Design the forearm tube of a robot arm, between two parallel faces 296.5 mm apart. Each neighbour is 86 mm across and has a 64 mm pilot bore 3 mm deep, a radial slot 0.6 mm deep at the rim for a 2 mm square key that is glued to the tube (on opposite sides at the two ends), and eight M3x12 hexagon screws on a 75 mm circle, the first 22.5° from the key. The screws are already started, with 7 mm washers under their heads, when the tube goes on, and a 5 mm thick open-ended spanner must tighten them from the side. A rubber band then covers the space from 4 to 10.9 mm behind each face, gripping an 83 mm seat over the last millimetre. Bending reaches 160 N m at one end; four leads run inside.

The screws are in place before the tube arrives, so each flange has eight keyholes: 7.4 mm openings that pass the washers, and 3.4 mm slots into which the tube turns by 12°. Behind the 4 mm flange a groove is turned down to 64 mm diameter. That leaves a head's width behind each screw's axis for the spanner's jaws, and 5.4 mm of height over the washers.

With a 54 mm bore this neck's wall is 5 mm, and 160 N m makes about 13 MPa, which is low for A356. The weakest place is the 4 mm flange outside it. The most loaded screw takes 4 x 160 / (8 x 0.075) = 1070 N, 5.5 mm from the neck, and over the 25 mm of neck that belongs to each screw this bends the flange with about 88 MPa. A356 aged to T6 yields at about 165 MPa or more, so the flange holds, but the casting needs that temper.

Between the necks the tube swells for stiffness and then narrows to a 69 mm waist with a 4 mm wall. A bore narrower at its ends than inside cannot be formed by a solid core, so I cast it in a metal mould round a sand core. The ends are then turned, with spigots 2.5 mm long for the 3 mm bores, and the keyholes are milled.

CAD program (CadQuery, mm):

```python
"""Lower arm."""

import math
import cadquery as cq

LOWER_ARM = 411.5
CLEARANCE = {2: 2.4, 2.5: 2.9, 3: 3.4, 4: 4.5, 5: 5.5, 10: 11}
SLIP = 0.02  # radial play of pilots and bonded seats
LEAD_IN = 0.5
EDGE = 0.3
STOCK, BLEND = 1.2, 2  # machining stock and inside corners of castings


class Small:
    """Joints 4 to 6."""

    radius = 43
    port = 49.3
    band_width, band_wall = 6.7, 1.5
    pilot, bolt_radius, bolt, keyhole = 32, 37.5, 3, 7.4  # face for eight M3x12


BOLTS, BOLT_START, BAYONET = 8, 22.5, 12  # screws of a face, angle of the first, turn into the keyholes
PILOT_LENGTH = 2.5
KEY, KEY_LENGTH, KEY_REACH = 2, 8, 0.6  # a radial key clocks each seam; it lifts out of the threaded face when the screws are eased
BAND_GAP = 0.2
BAND_SEAT = 1
ELBOW_REACH = 65.7


class Arm:
    def __init__(self, size, length, flange, flare, waist, wall):
        self.size, self.length, self.flange = size, length, flange
        self.flare, self.waist, self.wall = flare, waist, wall


LOWER = Arm(Small, LOWER_ARM - ELBOW_REACH - Small.port, 4, (42.6, 39, 35.9), 34.4, 4)
FLARE_AT = (0, 0.29, 0.59)  # places of those radii, from the band to the waist
ARM_ROOT, NECK_WALL = 1.5, 5  # the wall thickens toward the flanges


def polar(radius, angle):
    return radius * math.cos(math.radians(angle)), radius * math.sin(math.radians(angle))


def turned(points):
    """A solid of revolution about Z through corners (radius, z)."""
    return cq.Workplane("XZ").polyline(points).close().revolve(360, (0, 0, 0), (0, 1, 0))


def key_slot(s, depth):
    """The slot of the seam's key, up from z = 0."""
    return (
        cq.Workplane("XY")
        .center(s.radius - KEY_LENGTH / 2 + 0.5, 0)
        .slot2D(KEY_LENGTH + 1 + KEY, KEY)
        .extrude(depth)
    )


def keyhole_angles():
    return [BOLT_START + 360 * k / BOLTS for k in range(BOLTS)]


def keyholes(s, thickness):
    """Keyholes that pass over the screws' heads and washers, up from z = 0."""
    depth, half = thickness + 0.3, CLEARANCE[s.bolt] / 2
    inner, outer = s.bolt_radius - half, s.bolt_radius + half
    holes = (
        cq.Workplane("XY")
        .pushPoints([polar(s.bolt_radius, angle + BAYONET) for angle in keyhole_angles()])
        .circle(s.keyhole / 2)
        .extrude(depth)
    )
    for angle in keyhole_angles():
        middle, end = angle + BAYONET / 2, angle + BAYONET
        (x, y), (dx, dy) = polar(s.bolt_radius, angle), polar(half, angle - 90)
        slot = (
            cq.Workplane("XY")
            .moveTo(*polar(outer, angle))
            .threePointArc(polar(outer, middle), polar(outer, end))
            .lineTo(*polar(inner, end))
            .threePointArc(polar(inner, middle), polar(inner, angle))
            .threePointArc((x + dx, y + dy), polar(outer, angle))
            .close()
            .extrude(depth)
        )
        holes = holes.union(slot)
    return holes


def arm_levels(arm):
    """From a face: the far side of the screws' groove, and the end of the band."""
    edge = arm.flange + BAND_GAP + arm.size.band_width
    return edge - BAND_SEAT, edge


def arm_neck(arm):
    """It leaves the spanner's jaws a head's width behind each screw's axis."""
    return arm.size.bolt_radius - HEADS["ISO4017"][arm.size.bolt][0]


def arm_bore(arm):
    return arm_neck(arm) - NECK_WALL


def rounded(side, tip, radius, length):
    """The waisted side with an arc at each end, tangent to it and to the line from the corner tip."""

    def inward(direction):
        return cq.Vector(-direction.z, 0, direction.x)

    across = inward((side.startPoint() - tip).normalized())
    low, high = 0, 0.1  # the arc meets the side between these fractions of its length
    for _ in range(50):
        at = (low + high) / 2
        normal = inward(side.tangentAt(at))
        centre = side.positionAt(at) + normal * radius
        if (centre - tip).dot(across) < radius:
            low = at
        else:
            high = at

    foot = centre - across * radius
    middle = centre - (across + normal).normalized() * radius
    side = side.trim(side.paramAt(at), side.paramAt(1 - at))
    far_middle, far_foot = [cq.Vector(p.x, 0, length - p.z) for p in (middle, foot)]
    return [
        cq.Edge.makeThreePointArc(foot, middle, side.startPoint()),
        side,
        cq.Edge.makeThreePointArc(side.endPoint(), far_middle, far_foot),
    ]


def waisted(arm, inset, start, tips):
    """A solid with the arm's waisted side from start to its mirror image, closed by the corners tips."""
    edge, middle = arm_levels(arm)[1], arm.length / 2
    half = [(r - inset, edge + (middle - edge) * t) for r, t in zip(arm.flare, FLARE_AT)]
    if inset:
        half[0] = (half[0][0] - ARM_ROOT, start)
    side = [*half, (arm.waist - inset, middle), *[(r, arm.length - z) for r, z in reversed(half)]]
    edges = [cq.Edge.makeSpline([cq.Vector(r, 0, z) for r, z in side])]
    if inset:
        edges = rounded(edges[0], cq.Vector(tips[-1][0], 0, tips[-1][1]), 3 * BLEND, arm.length)
    corners = [
        edges[-1].endPoint(),
        *[cq.Vector(r, 0, arm.length - z) for r, z in reversed(tips)],
        *[cq.Vector(r, 0, z) for r, z in tips],
        edges[0].startPoint(),
    ]
    edges += [cq.Edge.makeLine(a, b) for a, b in zip(corners, corners[1:])]
    section = cq.Wire.assembleEdges(edges)
    return cq.Workplane("XZ").add(section).toPending().revolve(360, (0, 0, 0), (0, 1, 0))


def arm_skin(arm):
    blank, end, edge = arm.size.radius + STOCK, -PILOT_LENGTH - STOCK, arm_levels(arm)[1]
    return waisted(arm, 0, 0, [(0, end - 1.5), (arm.size.pilot + STOCK, end), (arm.size.pilot + STOCK, -STOCK - 0.5), (blank, -STOCK), (blank, edge - 1)])


def arm_room(arm):
    bore, edge = arm_bore(arm), arm_levels(arm)[1]
    return waisted(arm, arm.wall, edge + 10, [(0, -25), (bore, -25), (bore, edge + 1)])


def arm_end(arm):
    """What is turned on each end: pilot, face, rim, the screws' groove and the band's seat."""
    s, (groove, edge) = arm.size, arm_levels(arm)
    pilot, neck, seat = s.pilot - SLIP, arm_neck(arm), s.radius - s.band_wall
    return [(pilot - LEAD_IN, -PILOT_LENGTH), (pilot, LEAD_IN - PILOT_LENGTH), (pilot, 0), (s.radius - EDGE, 0), (s.radius, EDGE), (s.radius, arm.flange),
            (neck, arm.flange), (neck, groove), (seat, groove), (seat, edge)]


HEADS = {"ISO4017": {3: (5.5, 2), 5: (8, 3.5)}}
arm = LOWER

far, edge = arm.size.radius + 3, arm_levels(arm)[1]
part = arm_skin(arm).cut(arm_room(arm))
for tool in (
    turned([(0, -6), (0, -PILOT_LENGTH), *arm_end(arm), (far, edge), (far, -6)]),
    keyholes(arm.size, arm.flange),
    key_slot(arm.size, KEY - KEY_REACH),
):
    opposite = tool.rotate((0, 0, 0), (0, 1, 0), 180).translate((0, 0, arm.length))
    part = part.cut(tool).cut(opposite)

result = part
```
